The upper body of a low mobile robot is a ring of painted walls round a lifting deck. This piece closes one end of it.

Datum: the floor under the robot's centre; X toward this end, Z up.

- Outer face at X 680. The corner walls meet it at Y ±400, and it must match their section: upright from Z 320 to 462, then a shoulder that leans in 18 while it rises 23, then a level top at Z 485.
- The deck moves in a well that must stay open: 1276 × 856, corners of radius 108, centred on the datum.
- A door needs an opening 652 wide and 117 high, its middle at Z 393.5.
- Seams to the corner walls must not show.
- Knocks only, indoors.
- 120 a year.

Wall, shoulder and top come from one blank of 2 mm DC01, laser cut with the door opening and folded twice, by 52° at the top and by 38° to the upright. One folded piece has no seam along the shoulder, so only the seams at its two ends need grinding before powder coating.

The inside bend radius is 2 mm, one thickness. The wall is folded before the shoulder.

Over the door only about 9 mm of flat wall is left below the bend. The folded shoulder and the top flange, some 22 mm wide at the middle, stiffen that strip over its 652 mm. Under the door 15 mm remain, and 73 mm at each side.

The upright edges stop 1.1 mm short of the corners, which leaves room for the weld. The top's inner edge follows the well's rounded outline.

The part in FreeCAD (millimetres):

```python
"""End shell."""

import math
import FreeCAD as App
import Part
from FreeCAD import Vector


def polar(r, angle):
    return r * math.cos(math.radians(angle)), r * math.sin(math.radians(angle))


HALF_LENGTH, HALF_WIDTH, CORNER = 680, 500, 100
SHEET = 2
SHELL_Z = 320
TOP_Z = 485
BEVEL_INSET, BEVEL_ANGLE = 18, 52
DOOR_Z = 393.5
END_DOOR = (652, 117)
DECK_SIZE = (1260, 840)
DECK_RADIUS = 100
WELL_GAP = 8


def setback(angle, t=SHEET):
    """From a bend's outside corner to where its radius starts."""
    return 2 * t * math.tan(math.radians(angle / 2))


def fold(start, ahead, up, length, angle, t=SHEET):
    """A bend from the outer face at start, away from up. Gives the bend, then the next flange's start, ahead and up."""
    side = ahead.cross(up) * (length / 2)
    down = up * -t
    section = Part.Face(Part.makePolygon([
        start - side, start + side, start + side + down, start - side + down, start - side]))
    bend = section.revolve(start + down * 2, up.cross(ahead), angle)
    cos, sin = polar(1, angle)
    end = start + ahead * (2 * t * sin) + up * (2 * t * (cos - 1))
    return bend, end, ahead * cos - up * sin, ahead * sin + up * cos


def plate(start, ahead, up, near, far, reach, t=SHEET):
    """A flat flange with its outer face at start; near and far are its half widths at the two ends."""
    side = ahead.cross(up)
    end = start + ahead * reach
    face = Part.Face(Part.makePolygon([
        start - side * near, start + side * near, end + side * far, end - side * far, start - side * near]))
    return face.extrude(up * -t)


WELL = [v + 2 * WELL_GAP for v in DECK_SIZE]
WELL_RADIUS = DECK_RADIUS + WELL_GAP
MITRE = math.tan(math.radians(22.5))
TOP_INSET = BEVEL_INSET + setback(BEVEL_ANGLE)
half = HALF_WIDTH - CORNER

slope = BEVEL_INSET / math.cos(math.radians(BEVEL_ANGLE)) - setback(BEVEL_ANGLE) - setback(90 - BEVEL_ANGLE)
height = TOP_Z - BEVEL_INSET * math.tan(math.radians(BEVEL_ANGLE)) - SHELL_Z

# top, cut back to the well
top_plate = plate(Vector(HALF_LENGTH - CORNER, 0, TOP_Z), Vector(1, 0, 0), Vector(0, 0, 1),
                  half - CORNER * MITRE, half - TOP_INSET * MITRE, CORNER - TOP_INSET)
well = Part.makeBox(WELL[0], WELL[1], 3 * SHEET, Vector(-WELL[0] / 2, -WELL[1] / 2, TOP_Z - 2 * SHEET))
well = well.makeFillet(WELL_RADIUS, [e for e in well.Edges if e.BoundBox.ZLength > SHEET])
top_plate = top_plate.cut(well)

# bevel and end wall
top, low = half - TOP_INSET * MITRE - 0.5, half - 1.1
top_bend, start, ahead, up = fold(
    Vector(HALF_LENGTH - TOP_INSET, 0, TOP_Z), Vector(1, 0, 0), Vector(0, 0, 1), 2 * top, BEVEL_ANGLE)
bevel = plate(start, ahead, up, top, low, slope)
low_bend, start, ahead, up = fold(start + ahead * slope, ahead, up, 2 * low, 90 - BEVEL_ANGLE)
flange = plate(start, ahead, up, low, low, height - setback(90 - BEVEL_ANGLE))

part = top_plate.multiFuse([top_bend, bevel, low_bend, flange]).removeSplitter()

# door opening
door = Part.makeBox(3 * SHEET, END_DOOR[0], END_DOOR[1],
                    Vector(HALF_LENGTH - 2 * SHEET, -END_DOOR[0] / 2, DOOR_Z - END_DOOR[1] / 2))
door = door.makeFillet(2, [e for e in door.Edges if e.BoundBox.XLength > SHEET])

result = part.cut(door)
Part.show(result)
```
